- Takes the motor's drive into the hollow reducer that turns a robot on its base.
- Datum: the flange face of the reducer's centre gear, z upward along the common axis.
- Centre gear: flange 112 mm across, spigot 80 mm and 4 mm high, six M6 threads on 98 mm.
- Motor pinion: 26 teeth, module 2, 20°, axis 112 mm away, teeth from z = −2 to 16.
- A ball bearing of 80 × 100 × 10 mm, from z = 21 to 31, must be carried; it guides wheel and centre gear.
- A fixed cable sleeve, 68 mm across, passes through the middle.
- The casing leaves 199 mm diameter up to z = 14.
- Pinion torque 28.6 N m at peak; wheel speed up to 1,100 rpm, both ways, in grease.
- 400 a year.

The centre distance settles the teeth: 2 × 112 / 2 − 26 = 86, so the wheel is 176 mm across. The peak tooth force is 28.6 / 0.026 = 1,100 N. On a 14 mm face this presses the flanks to about 475 × √(1,100 / (14 × 52) × 4.31 / 3.31) = 670 MPa. I want hard flanks for a life of reversals, hence 16MnCr5, turned, hobbed and case-hardened.

The face is 2 mm narrower than the pinion's at each end, so small height errors don't matter. A recess of 80 mm, 5 mm deep, centres the wheel on the spigot, and six screws sit in seats beside the hub.

The hub rises to a journal of 80.01 mm, onto which the bearing is pressed. Recess and journal are ground after hardening, so that teeth, gear and bearing share one axis. The 71 mm bore clears the sleeve by 1.5 mm all round.

The model, in CadQuery:

```python
"""J1 wheel."""

import math
import cadquery as cq

CLEARANCE = {3: 3.4, 4: 4.5, 5: 5.5, 6: 6.6, 8: 9, 10: 11, 12: 13.5, 14: 15.5}
EDGE = 0.5


def polar(radius, angle):
    return radius * math.cos(math.radians(angle)), radius * math.sin(math.radians(angle))


def ring(count, circle):
    return [polar(circle / 2, 360 * k / count) for k in range(count)]


J1_STAND, J1_BORE = 46, 71
TIGHT = 0.01  # on the ground m5 seat of a pressed bearing
DECK_SEAT = 80
HUB_FACE = DECK_SEAT + J1_STAND
GEAR_MODULE = 2
WHEEL_TEETH = 86
CENTRE_BEARING = (80, 100, 10)
CENTRE_BEARING_AT = 175
CENTRE_GEAR_FACE = -28
CENTRE_COLLAR = 83.5
WHEEL_PILOT = 80
WHEEL_BOLTS = ring(6, 98)
PRESSURE_ANGLE, BACKLASH = math.radians(20), 0.08
WHEEL_WIDE, WHEEL_RECESS, WHEEL_JOURNAL = 14, 5, CENTRE_BEARING_AT - HUB_FACE + CENTRE_GEAR_FACE
WHEEL_END = WHEEL_JOURNAL + CENTRE_BEARING[2]


def tooth_gap(module, teeth):
    """One side of an involute gap about angle 0, as (radius, angle): the root's end, the fillet's middle, then foot, middle and top of the flank."""
    pitch, root = module * teeth / 2, module * (teeth / 2 - 1.25)

    def flank(radius):
        roll = math.acos(min(1, pitch * math.cos(PRESSURE_ANGLE) / radius))
        return radius, math.degrees(math.pi / 2 / teeth + BACKLASH / 2 / pitch + math.tan(roll) - roll - math.tan(PRESSURE_ANGLE) + PRESSURE_ANGLE)

    foot = flank(root + 0.45 * module)
    return [
        (root, foot[1] - math.degrees(0.4 * module / root)),
        (root + 0.13 * module, foot[1] - math.degrees(0.13 * module / root)),
        foot,
        flank(pitch),
        flank(pitch + 1.2 * module),
    ]


def spur_gaps(module, teeth, wide):
    left, right = ([polar(radius, way * angle) for radius, angle in tooth_gap(module, teeth)] for way in (1, -1))
    gap = (
        cq.Workplane("XY")
        .moveTo(*left[0])
        .threePointArc(left[1], left[2])
        .threePointArc(left[3], left[4])
        .lineTo(*right[4])
        .threePointArc(right[3], right[2])
        .threePointArc(right[1], right[0])
        .close()
        .extrude(wide)
        .val()
    )
    return cq.Workplane("XY").polarArray(0, 0, 360, teeth).eachpoint(lambda place: gap.moved(place))


tip = GEAR_MODULE * (WHEEL_TEETH + 2) / 2
collar = CENTRE_COLLAR / 2
journal = (CENTRE_BEARING[0] + TIGHT) / 2
pilot = WHEEL_PILOT / 2
bore = J1_BORE / 2

wheel = (
    cq.Workplane("XZ")
    .polyline([
        (tip - EDGE, 0),
        (tip, EDGE),
        (tip, WHEEL_WIDE - EDGE),
        (tip - EDGE, WHEEL_WIDE),
        (collar, WHEEL_WIDE),
        (collar, WHEEL_JOURNAL - EDGE),
        (collar - EDGE, WHEEL_JOURNAL),
        (journal, WHEEL_JOURNAL),
        (journal, WHEEL_END - EDGE),
        (journal - EDGE, WHEEL_END),
        (bore + EDGE, WHEEL_END),
        (bore, WHEEL_END - EDGE),
        (bore, WHEEL_RECESS + EDGE),
        (bore + EDGE, WHEEL_RECESS),
        (pilot, WHEEL_RECESS),
        (pilot, EDGE),
        (pilot + EDGE, 0),
    ])
    .close()
    .revolve(360, (0, 0, 0), (0, 1, 0))
)
wheel = wheel.cut(spur_gaps(GEAR_MODULE, WHEEL_TEETH, WHEEL_WIDE))
wheel = (
    wheel.copyWorkplane(cq.Workplane("XY", origin=(0, 0, WHEEL_WIDE)))
    .pushPoints(WHEEL_BOLTS)
    .cboreHole(CLEARANCE[6], 11, 5)
)

result = wheel
```
